- Axle for the small roller from which a drum pedal's return spring hangs. 50,000 a year.
- Datum: the outer face of the aluminium rocker that it screws into; z outward.
- Rocker: M5 thread through 12 mm, opening with a recess 5.2 mm wide and 1.2 mm deep.
- Plastic roller: 7.2 mm bore, 5 mm long, 11 mm outside. It must turn freely.
- Hanger on the roller: a 2 mm steel plate with a 12 mm eye, which hangs 0.5 mm off centre and must not slip off outward.
- The hanger pulls across the screw with up to 83 N at z = 3.7, and rocks at every stroke.
- Fitted with a 4 mm hexagon key; has to sit tight, not pinch the roller.

A shoulder screw lets me tighten the thread hard while the roller stays loose. The shoulder is 7 mm across and 5.4 mm long, so the roller has 0.2 mm of play in its bore and 0.4 mm along it.

The head does the retaining. Hanging 0.5 mm off centre, the far edge of the eye lies 6.5 mm from the axis, and the 14 mm head covers it by another 0.5 mm.

Below the shoulder is an 8 mm M5 shank. Its top 0.8 mm is plain, since a rolled thread can't run right up to the shoulder, and the rocker's recess takes that neck. The spring bends the thread's root with 83 × 3.7 = 0.31 Nm, about 48 MPa, so soft C10C wire is enough. It is cold headed, thread rolled and zinc plated. The hexagon socket is 3 mm deep.

The part in CadQuery (millimetres):

```python
"""Roller screw."""

import math

import cadquery as cq

ROLLER_BORE = 7
ROLLER_L = 5
ROLLER_SOCKET = (4, 3)


def turned(profile):
    """A round piece about z from its (radius, height) outline."""
    return cq.Workplane("XZ").polyline(profile).close().revolve(360, (0, 0, 0), (0, 1, 0))


ROLLER_SCREW = [(0, -8), (1.9, -8), (2.5, -7.4), (2.5, 0), (ROLLER_BORE / 2, 0), (ROLLER_BORE / 2, ROLLER_L + 0.4), (7, ROLLER_L + 0.4),
                (7, ROLLER_L + 3), (6.2, ROLLER_L + 3.8), (0, ROLLER_L + 3.8)]

socket = (
    cq.Workplane("XY")
    .workplane(offset=ROLLER_SCREW[-1][1])
    .polygon(6, ROLLER_SOCKET[0] / math.cos(math.pi / 6))
    .extrude(-ROLLER_SOCKET[1])
)
screw = turned(ROLLER_SCREW).cut(socket)

result = screw
```
